The steel lid of a 300 W supply lies close over live parts, and the cooling air needs steering under it. One piece should do both; 20,000 a year.

Use u rearward from the case's front and v across from its middle, in mm. The lid is flat inside from u 20.6 to 185.8 and v ±39.6. The board's top is 32.6 below it. Live heat-sink fins rise to 30.1 above the board.

Air flows rearward. The hot heat sink is at v −23 to −38; the easy path is on the other side, between v 18 and the wall at 41. Block most of that path just behind an upright card that ends at u 108. Leave the lowest 12 above the board free. Between u 107 and 132 on that side, parts are no taller than 25. Air inside may reach 65 °C.

Film both insulates and folds, so the air baffle can be a flap of the liner itself. I use self-adhesive, flame-retardant PET, 0.25 thick. The sheet is 164.2 × 79 and stays inside the lid's flat area. Above the live fins it leaves 2.25 of air.

The flap is 21.5 wide, from v 18 to the film's edge. It hangs at u 109.5, just behind the card, and reaches 19 below the lid. That leaves 13.6 open above the board for low parts.

Cutting the flap free leaves a window in the film, with slots 3 wide so that the steel-rule die keeps sturdy blades. The bare lid there is at least 7.6 above the parts. The flap is folded hot to a 0.5 inner radius so that it keeps its angle.

The part in CadQuery (millimetres):

```python
"""Cover liner."""

import cadquery as cq

HZ = 42
LINER_T = 0.25
LINER_HV = 39.5
BOARD_FRONT = 20.8
BOARD_REAR = 185
BAFFLE_U, BAFFLE_V, BAFFLE_H = 109.5, 18, 19  # a flap of the cover's liner turns the air into the primary heat sink
LINER_BEND = 0.5
LINER_SLOT = 3

t, root = LINER_T, BAFFLE_U - LINER_T - LINER_BEND - 1

# Insulating film, flat against the lid: x is u, y is v, and the face at z = t sticks to the lid.
liner = (
    cq.Workplane("XY", origin=(BOARD_FRONT + 0.2, 0, 0))
    .box(BOARD_REAR - BOARD_FRONT, 2 * LINER_HV, t, centered=(False, True, False))
    .edges("|Z")
    .fillet(1)
)

slot = cq.Workplane("XY", origin=(root, BAFFLE_V - LINER_SLOT, 0)).box(
    BAFFLE_U + BAFFLE_H + LINER_SLOT - root,
    HZ - (BAFFLE_V - LINER_SLOT),
    t,
    centered=False,
)

# The section of a strip that is bent at right angles.
baffle = (
    cq.Workplane("XZ", origin=(0, BAFFLE_V, 0))
    .moveTo(root, t)
    .lineTo(BAFFLE_U - LINER_BEND - t, t)
    .tangentArcPoint((LINER_BEND + t, -(LINER_BEND + t)))
    .lineTo(BAFFLE_U, t - BAFFLE_H)
    .lineTo(BAFFLE_U - t, t - BAFFLE_H)
    .lineTo(BAFFLE_U - t, -LINER_BEND)
    .tangentArcPoint((-LINER_BEND, LINER_BEND))
    .lineTo(root, 0)
    .close()
    .extrude(BAFFLE_V - LINER_HV)
)

result = liner.cut(slot).union(baffle)
```
